This panel is the room-facing side of a small storage table for dry rooms, and nothing may break its outer face. Measured from its finished lower front corner (along/up, mm), four cross panels meet its inner face with cam joints for bolts with a 4 x 8 mm thread at 7.5/335, 7.5/507, 442.5/43, 442.5/367, 442.5/507, 58/299.5, 392/299.5, 43/7.5 and 392/7.5, and with 6 mm dowels, entering 10 mm, at 7.5/367, 7.5/475, 442.5/75, 442.5/335, 442.5/475, 90/299.5, 360/299.5, 75/7.5 and 360/7.5. The finished side is 450 long and 550 high, including 1 mm edge strips at front, rear and top; it carries about 75 N from the shelves, and 2,000 are needed a year.

The outer face must stay whole, so every hole is blind and bored from the inner face. I use 15 mm ash-veneered plywood: it holds a thread in its face and stays flat at this size.

The strips take 1 mm from three edges, which leaves a core of 448 x 549 mm. The lower edge has no strip.

The nine bolt pilots are 2.8 mm across and 10 deep, 2 deeper than the thread. The nine dowel holes are 6 across and 10 deep. Both leave 5 mm of board, the visible veneer included.

The 75 N is spread over the dowels and is small for this board. A CNC router bores all 18 holes and cuts the outline in one clamping, so the hole pattern keeps its place to the edges. Lacquer follows once the strips are on.

CAD program (CadQuery, mm):

```python
"""Outer side. The origin is at the middle of the lower edge, on the outer face, with x to the front, y up and
z to the bored inner face. A place that the brief gives as along/up is at x = 225 - along, y = up."""

import cadquery as cq

LENGTH, HEIGHT, BOARD = 450, 550, 15
FRONT_H = 258
BAND_T = 1
CAM_INSET = 43  # from the ends of a joint
MIDDLE_CAM_RISE = 60  # the rear end's middle cams stand over the bin floor, in sight and with room for a hand
PILOT_D = 2.8
PILOT_DEPTH = 10
DOWEL_D = 6
DOWEL_IN_FACE = 10
DOWEL_STEP = 32  # from each cam toward the middle of its joint
FRONT_Z = HEIGHT - FRONT_H  # from the lower edge of the side
SIDE_L, OUTER_SIDE_H = LENGTH - 2 * BAND_T, HEIGHT - BAND_T


def with_dowels(cams, middle):
    """The places of the cams along a joint, and of the dowel beside each."""
    return {"Cam": cams, "Dowel": [s + DOWEL_STEP if s < middle else s - DOWEL_STEP for s in cams]}


# Each joint on the side's face: (start, direction, length, middle cams), with x to the front and y up
JOINTS = {
    "Bin front": ((LENGTH / 2 - BOARD / 2, FRONT_Z), (0, 1), FRONT_H, []),
    "Rear end": ((BOARD / 2 - LENGTH / 2, 0), (0, 1), HEIGHT, [FRONT_Z + BOARD + MIDDLE_CAM_RISE]),
    "Bin floor": ((LENGTH / 2 - BOARD, FRONT_Z + BOARD / 2), (-1, 0), LENGTH - 2 * BOARD, []),
    "Bottom": ((LENGTH / 2, BOARD / 2), (-1, 0), LENGTH - BOARD, []),
}


def face_holes(kind):
    points = []
    for (x, y), (dx, dy), length, middle_cams in JOINTS.values():
        cams = [CAM_INSET, *middle_cams, length - CAM_INSET]
        points += [(x + s * dx, y + s * dy) for s in with_dowels(cams, length / 2)[kind]]
    return points


result = (
    cq.Workplane("XY")
    .box(SIDE_L, OUTER_SIDE_H, BOARD, centered=(True, False, False))
    .faces(">Z")
    .workplane(origin=(0, 0, BOARD))
    .pushPoints(face_holes("Cam"))
    .hole(PILOT_D, PILOT_DEPTH)
    .faces(">Z")
    .workplane(origin=(0, 0, BOARD))
    .pushPoints(face_holes("Dowel"))
    .hole(DOWEL_D, DOWEL_IN_FACE)
)
```
